- Holds the cash box of a coin machine just inside its rear door, and steadies the foot of the coin slide.
- Datum: the middle of the square base, y toward the door.
- The side walls' inner faces are at x = ±344. Along each runs a level strip, 19 wide, with pilots for 4 mm screws at y = 120 and 240.
- The rear legs begin at y = 311.
- The coin slide ends at y = 90 in an upright steel leg, 1 thick, which bears against the shelf and is screwed to it at x = ±60 with 2.9 x 13 screws.
- The cash box takes 206 x 176 and stands against that leg.
- Full of quarters, the box weighs about 9 kg; allow 100 N.
- One needed. Indoors.

A full cash box puts 100 N on a span of 650 between the strips. I choose 12 mm plywood, which doesn't split at screws near its ends as a solid board may.

The shelf is 686 long, with 1 free at each wall. It runs from y = 90, where the slide's leg needs an edge to bear on, to 305, which stays 6 clear of the rear legs. At 215 deep its stress is 100 x 650 / 4 over 5,160 mm³, about 3 MPa, and it sags some 3 mm if all the load sits at the middle.

Four countersunk holes meet the pilots in the strips. Two pilots of 2.0 lie in the front edge at x = ±60, in the middle of the thickness and 14 deep, for the slide's leg. Outline and face holes are routed and drilled in one set-up; the edge pilots follow.

CAD program (build123d, mm):

```python
"""Cash shelf."""

from build123d import *

BOARD = 19  # planed oak
PLY = 12
BASE_W = 750
RECESS = 12
FRAME_BACK = BASE_W / 2 - RECESS - BOARD
CLEAT_SCREW_Y = 240
SHELF_SCREW_Y = (CLEAT_SCREW_Y / 2, CLEAT_SCREW_Y)
SHELF_FRONT = 90
SHELF_BACK = 305
SLIDE_SCREWS = (400, 120)
BACK = Vector(0, 1, 0)
SIDES = (-1, 1)


def slab(x0, x1, y0, y1, z0, z1):
    return Solid.make_box(abs(x1 - x0), abs(y1 - y0), abs(z1 - z0), Plane((min(x0, x1), min(y0, y1), min(z0, z1))))


def rod(start, way, d, length):
    return Solid.make_cylinder(d / 2, length, Plane(origin=start, z_dir=way))


def drilled(start, way, d, depth):
    """A blind hole with the drill's point."""
    end = Vector(start) + Vector(way) * depth
    return rod(start, way, d, depth).fuse(Solid.make_cone(d / 2, 0, 0.3 * d, Plane(origin=end, z_dir=way)))


def screw_holes(places, d):
    """Countersunk clearance holes for wood screws of diameter d."""
    with Locations(*places):
        CounterSinkHole(d / 2 + 0.25, d, counter_sink_angle=90)


def pilots(points, way, d, depth):
    return [drilled(p, way, round(0.7 * d, 1), depth) for p in points]


CLEAT_X = FRAME_BACK - BOARD / 2

with BuildPart() as shelf:
    add(slab(1 - FRAME_BACK, FRAME_BACK - 1, SHELF_FRONT, SHELF_BACK, 0, PLY))
    screw_holes([(s * CLEAT_X, y, PLY) for s in SIDES for y in SHELF_SCREW_Y], 4)
    add(pilots([(s * SLIDE_SCREWS[1] / 2, SHELF_FRONT, PLY / 2) for s in SIDES], BACK, 2.9, 14), mode=Mode.SUBTRACT)

result = shelf.part
```
